The shaft carries a servo motor's rotor and is also its output, with 7.91 N m, 175 N axial and, 20 mm in front of the mounting face, 680 N radial at 1,000 rpm or 390 N at 5,000 rpm; 12,000 a year. From that face, rearward positive, it has a plain 16 j6 end from -40 mm with an M5 thread 12.5 mm deep, a running surface for a 17 mm shaft seal from -2.7 mm, a 17 mm bore bearing from 8.4 to 22.4 mm and a 15 mm bore bearing from 104 to 115 mm. Core packs bored 20 mm fill 37 to 87.8 mm with a 3 mm ring at either end, all pressed on from the rear; a 4 x 4 x 60 key must engage the packs before they grip, and the encoder's 1:3 taper, 8 mm at its large end, is drawn in at 118 mm by an M4 screw.

Bending governs. The moment peaks at the front bearing, and the weakest section is the grinding relief under its rear edge, 16.4 mm across: 22.7 N m there gives 52 MPa, which plain C45 carries easily. The shaft is turned from bar, and its seats are ground.

- **Collar:** 23 mm across, from 22.4 to 34 mm. The front bearing stops against one side and the rotor's first ring against the other.
- **Rotor seat:** 20.025 mm, ending at 92 mm. A 19.5 mm neck follows, so the packs slide freely until they reach the seat.
- **Keyseat:** 2.5 mm deep, from 38 to 98 mm. It runs 6 mm past the seat, so a pack finds the key before it grips.
- **Reliefs:** 1.5 mm wide and 0.3 mm deep at the shoulders of the bearing and rotor seats, for the grinding wheel.
- **Rear end:** the taper is bored into the shaft, with the M4 thread beyond it.

The model, in FreeCAD:

```python
"""Shaft. z = 0 is the mounting face."""

import math

import FreeCAD as App
import Part
from FreeCAD import Vector

DRAFT = 2  # degrees; only lean()'s default, and every call here gives its own angle
LEAD = 0.5  # lead-in chamfer
GRIP = 0.025
JOURNAL_GRIP = 0.01  # m5 bearing journals
PITCHES = {2.5: 0.45, 3: 0.5, 4: 0.7, 5: 0.8}
PILOT_H = 2.7
FRONT_BORE = 17
FRONT_W = 14
FRONT_BEARING_AT = 8.4
FRONT_SHOULDER_AT = FRONT_BEARING_AT + FRONT_W
REAR_BORE = 15
REAR_BEARING_AT = 104
STACK_AT = 37
CORE_BORE = 20
BALANCE_T = 3
KEY = 4
KEY_L = 60
KEY_SEAT = 2.5
KEY_LEAD = 6
SHAFT_D, SHAFT_OUT, SHAFT_THREAD = 16, 40, 12.5
SHAFT_CHAMFER, CENTRE_D = 0.8, 6
SEAL_LAND = FRONT_BORE - 0.05
COLLAR_D, NECK_D, SEAT_END, TAIL_AT = 23, 19.5, 92, 118
COLLAR_END = STACK_AT - BALANCE_T
RELIEF_W, RELIEF_DEPTH = 1.5, 0.3
TAPER_D, TAPER_L, TAPER_END = 8, 7.5, 5.5  # 1:3 encoder taper
TAPER_BORE_L, TAPER_THREAD_L = 9, 17


def lean(height, angle=DRAFT):
    return height * math.tan(math.radians(angle))


def half_section(corners):
    """A face through corners (radius, z), to be revolved."""
    points = [Vector(radius, 0, z) for radius, z in corners]
    return Part.Face(Part.makePolygon(points + points[:1]))


def revolve(face):
    """The solid of a half section turned about the z axis."""
    return Part.makeSolid(face.revolve(Vector(0, 0, 0), Vector(0, 0, 1), 360))


def drill_depth(size, depth):
    return depth + 2 * PITCHES[size]


def tapped_hole(size, depth):
    """Thread, tap drill and its point, from z = 0 downward."""
    core, floor = (size - PITCHES[size]) / 2, drill_depth(size, depth)
    return revolve(half_section([(0, 0), (size / 2, 0), (size / 2, -depth), (core, -depth), (core, -floor), (0, -floor - lean(core, 20))]))


def shaft_outline():
    """From the front end to the rear; each ground seat ends in a relief."""
    end, land, collar, neck = SHAFT_D / 2, SEAL_LAND / 2, COLLAR_D / 2, NECK_D / 2
    front, seat, rear = (FRONT_BORE + JOURNAL_GRIP) / 2, (CORE_BORE + GRIP) / 2, (REAR_BORE + JOURNAL_GRIP) / 2

    def relief(radius, start):
        return [(radius - RELIEF_DEPTH, start), (radius - RELIEF_DEPTH, start + RELIEF_W)]

    return [
        (end - SHAFT_CHAMFER, -SHAFT_OUT), (end, SHAFT_CHAMFER - SHAFT_OUT), (end, -PILOT_H), (land, LEAD - PILOT_H),
        (land, FRONT_BEARING_AT - LEAD), (front, FRONT_BEARING_AT), (front, FRONT_SHOULDER_AT - RELIEF_W), *relief(front, FRONT_SHOULDER_AT - RELIEF_W),
        (collar, FRONT_SHOULDER_AT), (collar, COLLAR_END), *relief(seat, COLLAR_END), (seat, COLLAR_END + RELIEF_W),
        (seat, SEAT_END), (neck, SEAT_END + 1), (neck, REAR_BEARING_AT), *relief(rear, REAR_BEARING_AT), (rear, REAR_BEARING_AT + RELIEF_W),
        (rear, TAIL_AT - 2 * LEAD), (rear - LEAD, TAIL_AT),
    ]


def key_slot(length, width, x, z):
    """A face with round ends, square to the x axis and long in z."""
    half, reach = width / 2, (length - width) / 2
    a, b = Vector(x, half, z - reach), Vector(x, half, z + reach)
    c, d = Vector(x, -half, z + reach), Vector(x, -half, z - reach)
    return Part.Face(Part.Wire([
        Part.LineSegment(a, b).toShape(),
        Part.Arc(b, Vector(x, 0, z + length / 2), c).toShape(),
        Part.LineSegment(c, d).toShape(),
        Part.Arc(d, Vector(x, 0, z - length / 2), a).toShape(),
    ]))


KEY_AT = SEAT_END + KEY_LEAD - KEY_L / 2

shaft = revolve(half_section([(0, -SHAFT_OUT), *shaft_outline(), (0, TAIL_AT)]))
front_thread = tapped_hole(5, SHAFT_THREAD)
front_thread.Placement = App.Placement(Vector(0, 0, -SHAFT_OUT), App.Rotation(Vector(1, 0, 0), 180))
shaft = shaft.cut(front_thread)
shaft = shaft.cut(Part.makeCone(CENTRE_D / 2, 0, lean(CENTRE_D / 2, 60), Vector(0, 0, -SHAFT_OUT)))
# seat and thread for the encoder
shaft = shaft.cut(revolve(half_section([(0, TAIL_AT), (TAPER_D / 2, TAIL_AT), (TAPER_END / 2, TAIL_AT - TAPER_L), (TAPER_END / 2, TAIL_AT - TAPER_BORE_L), (0, TAIL_AT - TAPER_BORE_L - lean(TAPER_END / 2, 20))])))
shaft = shaft.cut(tapped_hole(4, TAPER_THREAD_L).translated(Vector(0, 0, TAIL_AT)))
shaft = shaft.cut(key_slot(KEY_L, KEY, CORE_BORE / 2 - KEY_SEAT, KEY_AT).extrude(Vector(KEY, 0, 0)))

result = shaft
Part.show(result)
```
